Cables for a gantry's gripper must get round the vertical ram and into the chain that hangs beside it. Design the piece that carries them.

It bolts to a bracket's flat face by two M10 threads, level with each other and 50 mm apart. Take the left one as zero, x to the right and z up:
- The cables arrive from the left at z = 344 mm and must be tied along their way.
- They drop into the chain from above at x = 409 mm, 176 mm behind the mounting face.
- The chain's arm is a plate, z −64 to 26 mm, welded to this piece's right-hand end at x = 434 mm.

The ram's rail moves up and down 47 mm behind the mounting face. Chain, cables and jerks come to 100 N. Dusty air; 12 a year.

The cables run high and then drop at the far end, so the piece has to be tall as well as long. A flat hoop does this: 454 x 410 mm, laser-cut in one piece from 12.7 mm S355. The cables are tied along the top bar and down the right-hand one, and the open middle leaves the ties within reach.

Being flat, it stays wholly in front of the mounting face, so the full 47 mm to the moving rail remains.

Three bars are 30 mm wide. The lower one is 48 mm, because it holds the screws and carries the chain. At the second screw's hole, a jerk square to the hoop bends it with about 100 x 359 / 995 = 36 MPa, so stiffness matters here, not strength.

Inner corners have a 12 mm radius. A bent tube would be lighter, but would need flats welded on for the screws and the arm.

The part in CadQuery (millimetres):

```python
"""Cable frame. Carries the gripper's cables round the ram to their chain.
Drawn lying on its mounting face, z = 0, so the brief's z is y here; the left screw's hole, the brief's zero, is at x = 20, y = 24."""

import cadquery as cq

T13 = 12.7
CHAIN_H = 44
CLIP_T = 3
Z_CHAIN_R = 75
RAM_X = 655
RAM_W = 235
FRAME_X, FRAME_Z, FRAME_BAR, FRAME_SILL, FRAME_BOLT_X = 560, (3495, 3905), 30, 48, (20, 70)
RAM_INSET = 6
RAM_SIDE = RAM_W / 2 - RAM_INSET
STANDOFF_W = 47.625
Z_CHAIN_X = RAM_X + RAM_SIDE + STANDOFF_W + CLIP_T + CHAIN_H / 2 + 2 * Z_CHAIN_R
CLEARANCE = {3: 3.4, 4: 4.5, 5: 5.5, 6: 6.6, 8: 9, 10: 11, 12: 13.5, 16: 17.5, 20: 22}


def oblong(x0, x1, y0, y1, r):
    return (
        cq.Workplane("XY")
        .center((x0 + x1) / 2, (y0 + y1) / 2)
        .rect(x1 - x0, y1 - y0)
        .extrude(T13)
        .edges("|Z")
        .fillet(r)
    )


FRAME_W = Z_CHAIN_X + CHAIN_H / 2 + CLIP_T - FRAME_X

height = FRAME_Z[1] - FRAME_Z[0]
part = oblong(0, FRAME_W, 0, height, 4).cut(
    oblong(FRAME_BAR, FRAME_W - FRAME_BAR, FRAME_SILL, height - FRAME_BAR, 12)
)

result = (
    part.faces(">Z")
    .workplane(origin=(0, 0, T13))
    .pushPoints([(x, FRAME_SILL / 2) for x in FRAME_BOLT_X])
    .hole(CLEARANCE[10])
)
```
